- Rolls a camera yoke: a link pushes it, and it turns the yoke's shaft.
- Shaft end: 7.99 mm in diameter with two flats 6 mm apart and 3.8 mm long. An M3 screw with a 9 mm washer goes into its end, and must clamp this part against the step where the flats end.
- Link pin: a shoulder screw 30 mm from the shaft's axis, on a line through it parallel to the flats, with 4 mm of M3 thread.
- The link pushes and pulls with up to 86 N, at a slant that makes at most 2.2 N m on the shaft.
- Play at the shaft shows in the picture.
- 200 a year, for outdoor use.

The link makes up to 2.2 N m, and the two flats must be able to carry it. Each flat presses on half its width, about 2.65 × 3.8 mm. The resulting 620 N or so gives an average of 62 MPa, which 6061-T6 takes without bruising.

The outline is laser-cut from 4 mm aluminium plate, then the flatted bore and the pin's thread are finished. Four millimetres suits the pin's thread. It also stands 0.2 mm proud of the shaft's end, so the washer really clamps the lever.

The bore follows the shaft with 0.04 mm between the flats, enough to push on by hand. Left dry, that is too loose for the picture: the lever can rock by 0.02 / 2.64 = 0.0076 rad, about 0.4° either way. The M3 screw, at 1 N m, clamps with about 1.7 kN, and friction on the step then holds only 1700 N × 0.15 × 3.5 mm = 0.9 N m of the 2.2 N m. So the gap, 0.02 mm a side, is filled with high-strength retaining compound and its activator when the lever goes on, which leaves no room to rock. Friction leaves the compound 1.3 N m to hold. On the bore's round sides, about 52 mm² at 4 mm from the axis, that is a shear of about 6 MPa, and such compounds hold about twice that or more. The lever then comes off again only with heat. The model below shows the gap empty, and the pin's M3 thread as a plain 3 mm hole. The hub is 15 mm across, leaving about 3.5 mm of metal round the bore. Towards the pin the lever narrows to 8 mm, because the bending moment falls away there.

The part in build123d (millimetres):

```python
"""Roll lever."""

import math
from build123d import *

SPLINE_SOCKET, SPLINE_WEB = 2.8, 1.2  # socket and web of the arm on the servo's spline; this lever is as thick as that arm
ROLL_BEARING = (8, 16, 5, 10.6, 10.7)  # 688: bore, outside, width, inner ring's outside, outer ring's inside
LEVER_R = 30
LEVER_T = SPLINE_SOCKET + SPLINE_WEB
ROLL_FLATS = 6


def polar(r, angle):
    return r * math.cos(math.radians(angle)), r * math.sin(math.radians(angle))


def lever(big, small, length):
    """Two circles, of these diameters, with their tangents."""
    a = math.degrees(math.acos((big - small) / 2 / length))
    (x0, y0), (x1, y1) = polar(big / 2, a), polar(small / 2, a)
    return Face(Wire([Edge.make_three_point_arc((x0, y0), (-big / 2, 0), (x0, -y0)), Edge.make_line((x0, -y0), (length + x1, -y1)),
                      Edge.make_three_point_arc((length + x1, -y1), (length + small / 2, 0), (length + x1, y1)), Edge.make_line((length + x1, y1), (x0, y0))]))


blank = lever(15, 8, LEVER_R)
with BuildPart() as arm:
    extrude(blank, LEVER_T)
    with BuildSketch():  # the gap round the shaft is filled with retaining compound
        Circle(ROLL_BEARING[0] / 2 + 0.02)
        Rectangle(10, ROLL_FLATS + 0.04, mode=Mode.INTERSECT)
    extrude(amount=LEVER_T, mode=Mode.SUBTRACT)
    with Locations((LEVER_R, 0)):
        Hole(3 / 2)  # tapped M3

result = arm.part
```
